An actuator's upright shaft stops when a cam on it hits a bolt, and the bush just above the cam takes most of that blow. Heights are from a downward-facing shoulder in the housing.

- Seat: 39 mm diameter, 6 mm deep, going up from the shoulder.
- Below the shoulder: a 47 mm hole, open to the inside.
- Shaft journal: 34.82 mm diameter, turning 90 degrees about 40 times a day each way, greased.
- Cam: its top lies 13 mm below the shoulder. The bush must limit the shaft's rise to 0.5 mm.
- Side load: 8.8 kN when the shaft is held against its stop at 8 bar.
- The shaft comes from below and carries an O-ring, about 36 mm across, up through the bush.
- 800 a year.

With 8.8 kN on a 35 mm journal, length matters. The seat offers only 6 mm, so I carry the bush down below the shoulder as a thick flange, 46 mm in diameter and 12.5 mm long. That gives about 16 mm of plain bore and 8,800 / (35 × 16) = 16 MPa if the load spreads evenly. It won't quite: the flange stands 0.5 mm clear in its hole, with nothing behind it, so the load settles towards the 5.7 mm of bore inside the seat. At worst that is 8,800 / (35 × 5.7) = 44 MPa, and the housing's aluminium seat sees much the same. The bush is phosphor bronze, which yields at 130 MPa or more, and the housing is cast A356-T6, which yields at about 165 MPa. Both bear it, and the shaft is at rest when it is held against its stop, so the greased bore doesn't wear under that load.

The same flange ends 0.5 mm above the cam and so sets the end play. It also stops the bush from dropping out, since the cam lies under it.

The spigot is 39.06 mm for a light press into its seat, with a lead at its tip. The bore is 35 mm, 0.18 mm over the journal, and opens to 36.6 mm at the bottom to ease the O-ring in. A 36 mm mouth would be only as wide as the O-ring, and its edge could nick it. The mouth narrows over a length of 2.3 mm, at about 19 degrees to the axis, and its edge is rounded to a radius of 0.3 mm. Seat and bore are turned in one chucking, to run true with each other.

CAD program (FreeCAD, mm):

```python
"""Top bush. z = 0 is the flange's lower end; the housing's shoulder is at z = 12.5.

THRUST_Z (the shoulder) and CAM_Z (the cam's underside) are heights from the middle of the actuator.
"""

import FreeCAD as App
import Part
from FreeCAD import Vector

HIGH_R = 17.5
HIGH_BUSH_H = 6
BUSH_WALL = 2
THRUST_R, THRUST_Z = 23, 60.5
END_PLAY = 0.5
CAM_Z = 35.5
CAM_T = 12
MOUTH_R, MOUTH_L, MOUTH_ROUND = 18.3, 2.3, 0.3  # eases in the O-ring, which is about 36 across

CAM_TOP = CAM_Z + CAM_T
TOP_BUSH_FLANGE = THRUST_Z - CAM_TOP - END_PLAY
TOP_BUSH = [(MOUTH_R, 0), (THRUST_R, 0), (THRUST_R, TOP_BUSH_FLANGE), (HIGH_R + BUSH_WALL + 0.03, TOP_BUSH_FLANGE), (HIGH_R + BUSH_WALL + 0.03, TOP_BUSH_FLANGE + HIGH_BUSH_H - 1),
            (HIGH_R + BUSH_WALL - 0.4, TOP_BUSH_FLANGE + HIGH_BUSH_H - 0.3), (HIGH_R, TOP_BUSH_FLANGE + HIGH_BUSH_H - 0.3), (HIGH_R, MOUTH_L)]

points = [Vector(r, 0, z) for r, z in TOP_BUSH]
half = Part.Face(Part.makePolygon(points + points[:1]))
piece = Part.makeSolid(half.revolve(Vector(0, 0, 0), Vector(0, 0, 1), 360))
mouth = [e for e in piece.Edges if e.BoundBox.ZMax < 0.1 and e.BoundBox.XMax < MOUTH_R + 0.1]
piece = piece.makeFillet(MOUTH_ROUND, mouth)

result = Part.makeSolid(piece)
Part.show(result)
```
